- Closes the body frame of a six-rotor sprayer from above, over the arms' clamps.
- Positions count from the body's centre; the nose is at −y.
- Arm clamps every 60° from +x: M4 screws at 78 and 115 mm along the arm, 22.5 mm to each side. On each arm's axis, 78 mm out, an M3 screw goes down into the tube.
- M4 spacers at (±111, ±61) and (0, ±74).
- On top: a round access plate, 124 mm, six M3 at radius 56; and a receiver's carrier, four M3 at (±12, 66) and (±12, 88).
- Hands must reach the motor plugs below, which stand within radius 47.5.
- The canopy's inside wall is 122.9 mm from the middle at both sides.
- At peak thrust each arm pushes inward with 2.1 kN.
- Yearly need: 500.

Lift at an arm's tip presses this plate inward, in its own plane. Four M4 screws an arm bring that in: 2100 / (4 × 4 × 2) = 66 MPa of bearing stress on 2 mm sheet. 6061-T6 has ample reserve, so I keep 2 mm and save mass.

It is laser-cut, tumbled to take off the sharp edges, and black anodised.

The width is 240 mm, which leaves 2.9 mm to the canopy at each side. A 100 mm window lets a hand in to the plugs. The access plate's screws sit just outside it, with 3.9 mm between their holes and the window.

Access plate and carrier are fitted from above when the underside is out of reach, so their ten holes are 4.2 mm for press-in M3 nuts. The arms' and spacers' holes are plain 4.5 mm clearance, which lets clamps that vary a little still line up.

The part in CadQuery (millimetres):

```python
"""Top plate."""

import math
import cadquery as cq

ARM_ANGLES = (0, 60, 120, 180, 240, 300)
CLEAR = {3: 3.4, 4: 4.5, 5: 5.5, 6: 6.6}  # ISO 273 medium clearance holes
TOP_T = 2
TOP_PLAN = [(22, -84, 6), (34, -121, 6), (87, -90, 6), (120, -69, 6), (120, 69, 6), (87, 90, 6), (34, 121, 6)]
WINDOW_D = 100
CLINCH_HOLE = 4.2
CLAMP_AT = (78, 115)
CLAMP_PITCH = 45
STANDOFFS = [(111, 61), (-111, 61), (-111, -61), (111, -61), (0, 74), (0, -74)]
ACCESS_SCREW_R = 56
SHIELD_PITCH = (24, 22)
SHIELD_FOOT_Y = 77


def sin(a):
    return math.sin(math.radians(a))


def cos(a):
    return math.cos(math.radians(a))


def polar(r, angle, across=0):
    return r * cos(angle) - across * sin(angle), r * sin(angle) + across * cos(angle)


def corners(pitch, x=0, y=0):
    return [(x + i * pitch[0] / 2, y + j * pitch[1] / 2) for i, j in ((1, 1), (-1, 1), (-1, -1), (1, -1))]


def rounded(points):
    """A face through (x, y) or (x, y, corner radius)."""
    face = cq.Sketch().polygon([p[:2] for p in points + points[:1]])
    for x, y, r in [p for p in points if len(p) > 2 and p[2]]:
        face = face.vertices(cq.selectors.NearestToPointSelector((x, y, 0))).fillet(r).reset()
    return face


def both_sides(half):
    return half + [(-x, y, r) for x, y, r in half[::-1]]


def clamp_screws(radii=CLAMP_AT):
    return [polar(r, angle, side * CLAMP_PITCH / 2) for angle in ARM_ANGLES for r in radii for side in (1, -1)]


ACCESS_SCREWS = [polar(ACCESS_SCREW_R, angle) for angle in ARM_ANGLES]
RETAINERS = [polar(CLAMP_AT[0], angle) for angle in ARM_ANGLES]
SHIELD_SCREWS = corners(SHIELD_PITCH, y=SHIELD_FOOT_Y)
TOP_HOLES = {CLEAR[4]: clamp_screws() + STANDOFFS, CLEAR[3]: RETAINERS, CLINCH_HOLE: ACCESS_SCREWS + SHIELD_SCREWS, WINDOW_D: [(0, 0)]}
outline = rounded(both_sides(TOP_PLAN))

plate = cq.Workplane("XY").placeSketch(outline).extrude(TOP_T)
for d, places in TOP_HOLES.items():
    plate = plate.cut(cq.Workplane("XY").pushPoints(places).circle(d / 2).extrude(TOP_T))

result = plate
```
